Please design the support for a cable chain's end beside the end of a gantry beam. The datum is the chain's last pivot in plan (x = 0, y = 0) and the beam's upper edge as z = 0. The beam runs along y.

The beam's upper edge spans x = -1 to 14 mm and ends, with its end plate, at y = -27 mm. A slot at x = 9.5 mm holds M3 nuts, 2.4 mm thick behind a 1.2 mm lip, at y = -56 and -41 mm. A carriage on the beam comes as near as y = -95 mm. Another chain's end piece is screwed to the same upper edge and reaches to y = -63 mm.

The chain's end piece lies above, centred on y = 0, 28 mm wide. Its floor reaches from x = 6 to 35 mm, with two M3 screws at x = 30, y = ±5.5 mm and lock nuts on top. Chain and cables load it with up to 5 N. Build rate: 300 a year.

Beam edge and chain floor can share one level, so a flat plate does it, without a bend: 2.28 mm S355, laser cut and zinc plated.

It is 31 mm wide, from x = 4 to 35 mm, which carries the whole floor of the end piece. It is 76 mm long, from the chain's outer side at y = 14 to y = -62 mm, 6 mm past the second beam screw and 1 mm short of the other chain's end piece. It also rests on the beam's end plate.

Two plain M3 holes meet the slot nuts. With lip and nut the stack is 2.28 + 1.2 + 2.4 = 5.9 mm, right for a 6 mm screw. The two chain holes are countersunk from below.

5 N at the chain acts 41 mm beyond the nearer screw: 0.2 N m. On the net 27.6 x 2.28 mm that is about 9 MPa.

CAD program (OpenSCAD, mm):

```openscad
// Chain plate.

$fn = 96;

CLEAR = 3.4;  // ISO 273 clearance hole for M3
COUNTERSINK = 6.8;  // for ISO 10642 M3 heads
LINK_W = 28;
END_LINK_L = 35;
END_ACROSS = [[30, -5.5], [30, 5.5]];
SHEET = 2.28;
SHELF_L = 76;  // the flat plate on the guide beam, about the chain's last pin
SHELF_W = 31;
SHELF_HOLES = [[9.5, -56], [9.5, -41]];
CORNER_R = 1.5;
eps = 0.01;

module hole() {
    translate([0, 0, -eps])
        cylinder(d = CLEAR, h = SHEET + 2 * eps);
}

// 90 degree countersink, open at the underside
module countersunk_hole() {
    hole();
    translate([0, 0, -eps])
        cylinder(r1 = COUNTERSINK / 2 + eps, r2 = 0, h = COUNTERSINK / 2 + eps);
}

module plate() {
    difference() {
        linear_extrude(height = SHEET)
            translate([END_LINK_L - SHELF_W, LINK_W / 2 - SHELF_L])
                offset(r = CORNER_R) offset(delta = -CORNER_R)
                    square([SHELF_W, SHELF_L]);
        for (p = SHELF_HOLES)
            translate(p) hole();
        for (p = END_ACROSS)  // for ISO 10642 M3
            translate(p) countersunk_hole();
    }
}

plate();
```
